Punches in our press brake are clamped without spanners: a flat hose 22 mm wide swells at 50 bar and pushes a row of pins into the grooves of their tangs. Each pin should press with about 1.8 kN.

All depths count from the hose's face in the clamped state. The holder's bore is 22 in diameter down to 5.5, 15 down to 13, and 10 down to 17.9, where the punch slot begins. The tang's face lies at 18. Its groove has 45° sides, is 10 wide at the face and 5 wide at its floor, at 20.5.

A return spring, 11.7 inside and 14.5 outside, stands in the 15 bore. It is 8 long when clamped and then pushes back with 70 N. On release the pin travels back 3 mm and must leave the slot clear. Where no punch is fitted, the pin must stop by itself and not let the hose bulge out.

Punches change many times a day. With 32 pins a machine, we need 1,920 a year.

The hose acts directly on the pin, so the head sets the force. At 21.75 in diameter it uses nearly the hose's full width: 5 MPa × π/4 × 21.75² = 1,860 N, less 70 N for the spring, leaves 1.8 kN. Its edge is rounded by 1 mm to spare the rubber.

The pin is 20.5 long and ends in a 45° cone with a 5 mm flat, which fits the groove down to its floor. Drawn back by 3 mm, the tip lies 0.4 mm inside the slot's wall.

The head is 5 thick in a seat 5.5 deep. Without a punch the pin goes on by 0.5 mm, then the head lands on the step and holds the hose back.

The stem is 9.75. Head and stem each have 0.25 mm of play and guide the pin at both ends, so it slides freely. I turn it from 42CrMo4, then harden and grind it, since it rubs in its bore and presses on hard tangs at every change.

The part in FreeCAD (millimetres):

```python
"""Clamp pin."""

import FreeCAD as App
import Part
from FreeCAD import Vector

PUNCH_TANG_W = 20
GROOVE_DEPTH = 2.5
PIN_D = 10
PIN_PLAY = 0.25
PIN_HEAD_D = 22
PIN_HEAD_T = 5
PIN_Y = -28
PIN_ROOT = 0.6

r, head, tip = (PIN_D - PIN_PLAY) / 2, (PIN_HEAD_D - PIN_PLAY) / 2, GROOVE_DEPTH - PIN_Y - PUNCH_TANG_W / 2
shoulder = tip - GROOVE_DEPTH + PIN_PLAY / 2

pin = Part.makeCylinder(head, PIN_HEAD_T).multiFuse([
    Part.makeCylinder(r, shoulder - PIN_HEAD_T, Vector(0, 0, PIN_HEAD_T)),
    Part.makeCone(r, PIN_D / 2 - GROOVE_DEPTH, tip - shoulder, Vector(0, 0, shoulder)),
]).removeSplitter()

rim = [e for e in pin.Edges if abs(e.CenterOfMass.z) < 1e-4]
pin = pin.makeFillet(1, rim)

root = [e for e in pin.Edges
        if isinstance(e.Curve, Part.Circle)
        and abs(e.CenterOfMass.z - PIN_HEAD_T) < 1e-4
        and abs(e.Curve.Radius - r) < 1e-4]
pin = pin.makeFillet(PIN_ROOT, root)

result = pin
Part.show(result)
```
